This ring is the fixed outer track of a cylindrical roller bearing in a dozer gear case. Sizes are from the bearing's axis and mid-plane.

- Housing: bore 120 mm H7 to K7, seat 29 mm wide, shoulder fillet up to R2.
- Inside run 13 rollers, 18.5 mm in diameter and 18.5 long, on a pitch diameter of 88.45 mm. Their corners take 1.1 mm, which leaves a track 16.3 mm long.
- The ring alone locates the rollers lengthwise and keeps them square, with 0.02 to 0.10 mm of end play.
- A cage, 99.4 mm outside and 22.5 wide, turns within the ring. It floats 0.43 mm radially and must not touch.
- Load: 110 kN radial shock, of which 42 kN falls on one roller.
- Gear oil, up to 120 °C.
- The plant's lathe blades cut straight in only. Its nearest tube is 130 by 100 mm.
- 20,000 a year.

The rollers set the raceway at 88.45 + 18.5 = 106.95 mm, which leaves a 6.5 mm wall inside the housing. Rolling contact under 42 kN calls for 100Cr6, through-hardened and ground.

Two integral ribs, 18.56 mm apart, give 0.06 mm of end play. Their bore is 101.6 mm: 1.1 mm clear of the cage, and enough to clean up the 100 mm tube by 0.8 mm a side. They still stand 2.7 mm above the raceway, well past the roller's 1.1 mm corner.

The ring is turned in two chuckings, with 0.15 mm left on each ground face. The grinding wheel needs a run-out at each raceway corner. As the blade can't cut behind a rib, the undercut is radial, R0.5 and 0.25 mm deep. It leaves 16.39 mm of raceway for the 16.3 mm track.

The outer corners are rounded chamfers of 2 mm, flatter than the housing's R2 fillet, so they clear it.

The part in CadQuery (millimetres):

```python
"""Outer ring."""

import cadquery as cq

UNDER_D = 69.95  # 0.05 of clearance on a hardened shaft track of 69.90, which enters by a lead-in of 15 degrees x 3
ROLLER_D = 18.5
ROLLER_L = 18.5
OUTSIDE_D = 120  # ISO 15 series 03, for a housing bore of 120 H7 to K7; M7 to P7 need a shaft track of 69.86
WIDTH = 29  # ISO 15 series 03
RING_CORNER, RING_CORNER_R = 2, 6  # a rounded chamfer that clears a housing fillet of R2
RIB_D, RIB_CHAMFER = 101.6, 0.6
RACE_D = UNDER_D + 2 * ROLLER_D
RACE_W = ROLLER_L + 0.06  # end play between the ribs
RIB_BREAK = 0.3  # on the guiding edge of each rib
GRIND = 0.15  # stock on each ground face
UNDERCUT_R, UNDERCUT_DEPTH, WHEEL_R = 0.5, 0.25, 0.8

r, bore, face = OUTSIDE_D / 2, RIB_D / 2, WIDTH / 2

ring = (
    cq.Workplane("XZ")
    .moveTo(r - RING_CORNER, face)
    .radiusArc((r, face - RING_CORNER), RING_CORNER_R)
    .lineTo(r, RING_CORNER - face)
    .radiusArc((r - RING_CORNER, -face), RING_CORNER_R)
    .lineTo(bore + RIB_CHAMFER, -face)
    .lineTo(bore, RIB_CHAMFER - face)
    .lineTo(bore, face - RIB_CHAMFER)
    .lineTo(bore + RIB_CHAMFER, face)
    .close()
    .revolve(360, (0, 0), (0, 1))
)

race = cq.Workplane("XY").cylinder(RACE_W, RACE_D / 2).edges("%CIRCLE").fillet(WHEEL_R)
ring = (
    ring.cut(race)
    .edges("%CIRCLE")
    .filter(lambda e: abs(e.radius() - bore) < 0.01 and abs(e.Center().z) < RACE_W / 2 + 0.01)
    .chamfer(RIB_BREAK)
)

undercut_x = RACE_D / 2 + UNDERCUT_DEPTH - 2 * UNDERCUT_R
undercut_z = RACE_W / 2 - GRIND - UNDERCUT_R
undercuts = (
    cq.Workplane("XZ")
    .pushPoints([(undercut_x, -undercut_z), (undercut_x, undercut_z)])
    .slot2D(4 * UNDERCUT_R, 2 * UNDERCUT_R)
    .revolve(360, (0, 0), (0, 1))
)

result = ring.cut(undercuts)
```
